- Gives a profile guide rail a straight, true bed on top of a welded beam, and fixes its sideways position.
- Datum: the rail's underside is z 0, its centreline y 0.
- Rail: 34 wide, 5,760 long, M8 screws every 80 mm, the first 40 from the end. The screws reach 13 mm below the rail.
- Beam: 200 wide, top face at z −21.
- Runner blocks pass over at z 7.5 and are wider than the rail.
- A block can pull upward with about 7 kN.
- The mill cuts about one metre in a setting. The surface must be finished after the beam has been welded and stress-relieved.
- Two rails per machine, 60 machines a year.

A 5,760 mm surface doesn't fit one setting, so I divide it into six lengths of 960 and leave a 4 mm gap at each joint. Each piece is 956 long, which makes twelve per machine.

It starts as S355 bar, 70 wide and 25 thick, which welds well to the beam. Milling takes the rail's bed down to 21 and leaves a 4 mm shoulder along one side. The shoulder's face stands 17 mm from the centreline, so the 34 mm rail is pushed against it and lies straight. The runner blocks pass 3.5 mm above it.

Twelve M8 threads at 80 mm pitch go right through. A block pulling 7 kN loads about two screws, 3.5 kN each.

The part in build123d (millimetres):

```python
"""X rail seat."""

from collections import namedtuple
from build123d import *

DOWN = (0, 0, -1)
RAIL_SEAT, SHOULDER = 21, 4
X_SEATS = 6
SEAT_GAP = 4
Guide = namedtuple("Guide", "w h waist pitch screw sink top gap wide body flange long steel along across thread")
SIZE_35 = Guide(34, 29, 25, 80, 8, 12, 48, 7.5, 100, 68, 18, 138, 106, 62, 82, 10)
X_RAIL_X = (-3300, 2460)
Y_RAIL_Y = (-400, 2240)
Z_RAIL_Z = (1290, 2250)
X_RAIL_L, Y_RAIL_L, Z_RAIL_L = (b - a for a, b in (X_RAIL_X, Y_RAIL_Y, Z_RAIL_Z))


def grid(xs, ys, zs):
    return [(x, y, z) for x in xs for y in ys for z in zs]


def pair(size, middle=0):
    return (middle - size / 2, middle + size / 2)


def row(pitch, count, middle=0):
    return [middle + pitch * (k - (count - 1) / 2) for k in range(count)]


def rail_holes(guide, length):
    return grid(row(guide.pitch, int(length // guide.pitch)), [0], [guide.h - guide.sink])


def facing(point, way):
    """The place at a point whose z runs that way."""
    return Plane(point, z_dir=way).location


def block(x, y, z, mode=Mode.ADD):
    with Locations((sum(x) / 2, sum(y) / 2, sum(z) / 2)):
        Box(abs(x[1] - x[0]), abs(y[1] - y[0]), abs(z[1] - z[0]), mode=mode)


def rods(points, way, d, length, start=0, mode=Mode.ADD):
    with Locations(*[facing(Vector(p) + Vector(way) * start, way) for p in points]):
        Cylinder(d / 2, length, align=(Align.CENTER, Align.CENTER, Align.MIN), mode=mode)


def drill(points, way, d, depth, start=0):
    rods(points, way, d, depth, start, Mode.SUBTRACT)


guide = SIZE_35
length = X_RAIL_L / X_SEATS
width = 70

with BuildPart() as seat:
    block(pair(length - SEAT_GAP), pair(width), (-RAIL_SEAT, 0))
    block(pair(length - SEAT_GAP), (-width / 2, -guide.w / 2), (0, SHOULDER))
    drill([(x, y, 0) for x, y, _ in rail_holes(guide, length)], DOWN, guide.screw, RAIL_SEAT)

result = seat.part
```
